- Takes a gas hose through a sheet-metal panel of a CO2 incubator. One is the CO2 inlet, the other an outlet for chamber air samples.
- Panel: 1.5 mm thick, with a 10.2 mm round hole. Datum: its outer face.
- Outside: the laboratory's own tube, 4 to 6 mm bore, pushed on by hand.
- Inside: silicone hose, at the inlet of 5 mm bore. There the next fitting starts 40.5 mm behind the datum.
- Gas: CO2 at 0.3 bar. A valve downstream meters it through a 0.8 mm orifice, and the nipple must not add a noticeable restriction.
- It must stay put when tubes are pushed on and pulled off.
- Indoor use, 5 to 50 °C; the sample air is humid.
- 4,000 a year.

All but the flange is round, so the nipple is turned, from 14 mm hexagon bar. Brass C360 cuts and threads cleanly and doesn't rust in humid sample air. The threaded end is made first and parted off; the outer barb follows in soft jaws.

Both ends have the same 15 mm barb, with two ridges of 6.5 mm and a tip of 4.8 mm. A 6 mm tube stretches by 8% over the ridges. A 4 mm tube must stretch by about 60%, which still has to be tested.

The 3 mm bore has (3 / 0.8)² = 14 times the orifice's area, so the valve does the metering. It leaves 0.9 mm of wall at the tip.

A hexagonal flange, 14 mm across flats, bears on the panel when a tube is pushed on, and an M10 x 1 nut behind takes the pull. The thread starts after a 2 mm relief. That is longer than the panel is thick, so the nut tightens on full thread. The inner end reaches 26 mm behind the panel's face, which leaves 14.5 mm before the next fitting.

The flange's flats are 3 mm high, and a spanner holds the nipple by them while the nut is tightened. A round flange would have only its friction on the panel. At a coefficient of 0.15, each newton of clamping turns the nipple with 0.97 N mm through the thread, and a round 14 mm flange would resist with 0.91 N mm. The nipple could then spin with the nut, and might never be tight enough to stay put.

CAD program (build123d, mm):

```python
"""Nipple."""

from build123d import *

NIPPLE_FLANGE, NIPPLE_BORE, BARB_L = (14, 3, 5), 3, 15  # width across flats, rim and height of the flange
NIPPLE_THREAD = (10, 1, 2, 11)  # diameter, pitch, relief and length
AXES = {"x": (1, 0, 0), "y": (0, 1, 0), "z": (0, 0, 1)}
CUT = Mode.SUBTRACT


def across(axis, at):
    return {"x": Plane.YZ.offset(at), "y": Plane.XZ.offset(-at), "z": Plane.XY.offset(at)}[axis]


def prism(axis, span, sketch, mode=Mode.ADD):
    with BuildPart() as body:
        with BuildSketch(across(axis, span[0])):
            add(sketch)
        extrude(amount=span[1] - span[0], dir=AXES[axis])
    add(body.part, mode=mode)


def shape(kind, places, *sizes, **words):
    """A sketch of one figure at several places."""
    with BuildSketch() as sketch:
        with Locations(*places):
            kind(*sizes, **words)
    return sketch.sketch


def outline(points):
    with BuildSketch() as sketch:
        with BuildLine():
            Polyline(*points, close=True)
        make_face()
    return sketch.sketch


def rod(axis, span, d, places=((0, 0),), mode=Mode.ADD):
    prism(axis, span, shape(Circle, places, d / 2), mode)


def drill(axis, span, d, places=((0, 0),)):
    rod(axis, span, d, places, CUT)


def turned(points, mode=Mode.ADD):
    with BuildPart() as body:
        with BuildSketch(Plane.XZ):
            add(outline(points))
        revolve(axis=Axis.Z)
    add(body.part, mode=mode)


def barb(root, way):
    """Outline of a barb for tube of 4 to 6 bore, from its root to its tip."""
    return [(r, root + way * z) for r, z in ((2.75, 0), (2.75, 4), (3.25, 5), (2.75, 9), (3.25, 10), (2.4, BARB_L))]


(rim, high, root), (d, _, relief, end) = NIPPLE_FLANGE, NIPPLE_THREAD
r = d / 2
with BuildPart() as nipple:
    turned([*barb(-end, -1)[::-1], (r - 0.7, -end), (r, 0.7 - end), (r, -relief), (r - 0.7, -relief), (r - 0.7, 0), (0.6 * rim, 0), (0.6 * rim, high), (rim / 2 - 0.5, high + 0.5),
            *barb(root, 1), (0, root + BARB_L), (0, -end - BARB_L)])
    prism("z", (-end - BARB_L, root + BARB_L), shape(RegularPolygon, [(0, 0)], rim / 2, 6, major_radius=False), Mode.INTERSECT)  # the bar's flats, for a spanner
    drill("z", (-end - BARB_L, root + BARB_L), NIPPLE_BORE)

result = nipple.part
```
